Outermost of five concentric rings that shade the cold inside of a cryopump. Water vapour has to freeze on it, while argon must find a way past.

Take the rings' common top plane and axis as datum. The next ring inwards is a 45 degree cone, 51.5 mm in radius at the top and 67.5 mm at its rim, 16 mm down. Seen along the axis there must be no gap between the two. The colder discs below reach a radius of 66 mm and must be hidden as well. The shield's wall is at 97 mm; keep at least 15 mm open there for gas.

Four 5.5 mm copper rods carry the ring, at 45, 135, 225 and 315 degrees, with their axes 5 mm below the top plane. They draw off up to 3.5 W of radiant heat. We need 1,200 a year, for high vacuum at 80 to 100 K.

A cone parallel to its neighbour gives an even slot, so this one also falls at 45 degrees. Its top radius is 64 mm and its rim 80 mm, 16 mm lower. The inner edge, at 62.5 mm, overlaps the neighbour's rim by 5 mm, yet 8 mm stays open between the cones, and 7.2 mm at the lip's edge. The rim hides the 66 mm discs and leaves 17 mm to the wall.

OFHC copper, 0.8 mm thick, carries the heat. An eighth of 3.5 W flows up to 56 mm round the ring to a rod, through 18 mm² of section, and costs about 1.4 K.

It is spun from a flat disc, which needs only a simple former and can be clamped by its middle. The middle is then cut out on the lathe. A narrow lip stays at the top, turned over a 2.5 mm bend. The four 5.6 mm rod holes, which leave a gap for solder, are drilled afterwards in a jig, then the ring is nickel plated.

The model, in CadQuery:

```python
"""Louvre E."""

from math import cos, radians, sin, tan
import cadquery as cq


def polar(r, angle, z=0):
    return (r * cos(radians(angle)), r * sin(radians(angle)), z)


ARRAY_T, DISH_BEND = 0.8, 2.5
LOUVRE_RADII = [14 + 12.5 * k for k in range(5)]
LOUVRE_DROP = 16
LOUVRE_LIP = 1.5
ROD_D = 5.5
ROD_ANGLES, ROD_LEVEL = range(45, 360, 90), -5  # spokes, under the louvres' top


def dish(r, drop, lip):
    """A sheet ring with a flat lip at z = 0 that falls away at 45 degrees beyond radius r."""
    bend_x = r - DISH_BEND * tan(radians(22.5))  # centre of the bend, at z = -DISH_BEND
    inner_bend = DISH_BEND - ARRAY_T
    s = sin(radians(45))
    return (
        cq.Workplane("XZ")
        .moveTo(r - lip, 0)
        .lineTo(bend_x, 0)
        .tangentArcPoint((bend_x + DISH_BEND * s, -DISH_BEND + DISH_BEND * s), relative=False)
        .lineTo(r + drop, -drop)
        .lineTo(r + drop - ARRAY_T * s, -drop - ARRAY_T * s)  # square rim
        .lineTo(bend_x + inner_bend * s, -DISH_BEND + inner_bend * s)
        .tangentArcPoint((bend_x, -ARRAY_T), relative=False)
        .lineTo(r - lip, -ARRAY_T)
        .close()
        .revolve(360, (0, 0), (0, 1))
    )


r = LOUVRE_RADII[4]

result = dish(r, LOUVRE_DROP, LOUVRE_LIP)
for a in ROD_ANGLES:
    rod_plane = cq.Plane(origin=polar(r + 10, a, ROD_LEVEL), xDir=(0, 0, 1), normal=polar(-1, a))
    result = result.cut(cq.Workplane(rod_plane).circle((ROD_D + 0.1) / 2).extrude(10))
```
